A wedge is wanted across the back of a robot's body, to close the gap between two pointed side panels and to shed rain from the controls above it.

It joins a flat, vertical aluminium wall, 1.5 mm thick, whose outer face is the datum for depth. Take the side panels' lower edge as height 0. Their profile leaves the wall at height 54, slopes out to a tip 48.5 mm deep at height 10, drops straight to height 4, is clipped from there to 44.5 mm deep at height 0, and runs level back to the wall. The panels' inner faces are 469 mm apart. They are removed sideways for service, so the wedge must not be fixed to them.

A bumper lower down reaches further out and takes collisions; the wedge itself sees only hands, hoses and mud. One per vehicle, 100 a year.

Two faces and one bend make this shape. It is laser-cut from 1.5 mm 5052-H32 aluminium, the same thickness as the wall, so that both heat alike when they are welded.

The length is 468 mm, which leaves 0.5 mm at each end for the side panels to come off. The upper face slopes down and outward at about 42 degrees and sheds water. The lower face runs back to the wall at height 1, just inside the panels' edge.

The bend turns the sheet through about 130 degrees, so its outer radius of 3 mm rounds off the point. I therefore place the theoretical corner 50.5 mm from the wall. The finished nose then reaches about 47 mm and stays just within the panels' tips.

Both long edges are set so that the square-cut sheet touches the wall along its inner corner, which leaves a groove for the weld outside. It is 1 mm wide above, but only 0.2 mm below, where the sheet stands almost square to the wall and the weld is a plain fillet.

The model, in build123d:

```python
"""Tail ledge. The wedge across the tail, between the side panels' tips.

In the vehicle's coordinates: x across, y outward from the wall, z up. The wall's outer face is at y = 1111.5, and height 0 at z = 398.
"""

from math import atan2, degrees, radians, sin, tan
from build123d import *

TUBE = 25
SKIN_T = 1.5
TOP_X = 220
TAIL_POST_Y = 1095.5
FRAME_REAR = TAIL_POST_Y + TUBE / 2
GASKET_GAP = 2
SIDE_X = TOP_X + TUBE / 2 + GASKET_GAP + SKIN_T
REAR_ARCH = (727, 398)
TAIL_TIP = (1160, 408)
TAIL_SLOPE_Z = 452
Z = Vector(0, 0, 1)


def heading(a, b):
    return degrees(atan2(b[1] - a[1], b[0] - a[0]))


TAIL_Y = FRAME_REAR + GASKET_GAP + SKIN_T


def bend_radius(t):
    return t if t <= 3 else 1.5 * t


def fold(t, metal, *facets):
    """Adds a folded sheet. Facets are outlines on one face of it, and the metal lies toward `metal` from the first.

    Each further facet begins with its bend: two corners on an edge of an earlier one. Facets that meet otherwise leave a weld seam.
    """
    facets = [[Vector(p) for p in facet] for facet in facets]
    whole = [Face(Wire.make_polygon(facet)) for facet in facets]
    faces, r = list(whole), bend_radius(t)
    normals = [whole[0].normal_at() * (1 if whole[0].normal_at().dot(Vector(metal)) < 0 else -1)]

    def inward(k, a, b):
        way = whole[k].normal_at().cross((b - a).normalized())
        return way if whole[k].is_inside((a + b) / 2 + way * 0.2) else -way

    def on_line(points, a, e):
        return [(p - a).dot(e) for p in points if (p - a).cross(e).length < 0.01]

    def trim(k, a, b, depth):
        e, way = (b - a).normalized(), inward(k, a, b)
        spans = [on_line(pair, a, e) for pair in zip(facets[k], facets[k][1:] + facets[k][:1])]
        span = next(sorted(s) for s in spans if len(s) == 2 and min(s) < (b - a).length / 2 < max(s))
        start, end = a + e * (span[0] - 4 * depth), a + e * (span[1] + 4 * depth)
        faces[k] = max(faces[k].cut(Face(Wire.make_polygon([start - way, end - way, end + way * depth, start + way * depth]))).faces(), key=lambda f: f.area)

    bends = []
    for k, (a, b, *_) in enumerate(facets[1:], 1):
        parent = next(j for j in range(k) if whole[j].distance_to((a + b) / 2) < 0.01)
        out, on = -inward(parent, a, b), inward(k, a, b)
        axis, angle = out.cross(on).normalized(), out.get_angle(on)
        outside = on.dot(normals[parent]) < 0
        setback = (r + t * outside) * tan(radians(angle / 2))
        normals.append(normals[parent].rotate(Axis((0, 0, 0), axis), angle))
        trim(parent, a, b, setback)
        trim(k, a, b, setback)
        bends.append((parent, k, a, b, out, on, axis, angle, setback, outside))
    for k, facet in enumerate(facets):
        for j in range(k):
            shared = [p for p in facet if any((p - q).length < 0.01 for q in facets[j])]
            if len(shared) == 2 and not any(bend[:2] == (j, k) for bend in bends):
                for i in (j, k):
                    trim(i, *shared, t * tan(radians(normals[j].get_angle(normals[k]) / 2)) + 0.2)
    solids = [Solid.extrude(face, -n * t) for face, n in zip(faces, normals)]
    for parent, k, a, b, out, on, axis, angle, setback, outside in bends:
        e, n = (b - a).normalized(), normals[parent]
        spans = [on_line([Vector(v) for v in faces[i].vertices()], root, e) for i, root in ((parent, a - out * setback), (k, a + on * setback))]
        relief = [t * any((p - q).length < 0.01 for other in bends if other[1] != k for q in other[2:4]) for p in (a, b)]
        start, end = (a - out * setback + e * s for s in (max(map(min, spans)) + relief[0], min(map(max, spans)) - relief[1]))
        centre = start - n * (r + t) if outside else start + n * r
        solids.append(Solid.revolve(Face(Wire.make_polygon([start, end, end - n * t, start - n * t])), angle, Axis(centre, axis)))
    add(solids[0].fuse(*solids[1:]))


x, apex, low = SIDE_X - SKIN_T - 0.5, (TAIL_TIP[0] + 2, TAIL_TIP[1] - 2), REAR_ARCH[1] + 1
top, foot = [(TAIL_Y + SKIN_T * abs(sin(radians(heading(apex, (TAIL_Y, z))))), z) for z in (TAIL_SLOPE_Z - 1, low)]
with BuildPart() as ledge:
    fold(SKIN_T, -Z, *[[(-x, *apex), (x, *apex), (x, *edge), (-x, *edge)] for edge in (top, foot)])

result = ledge.part
```
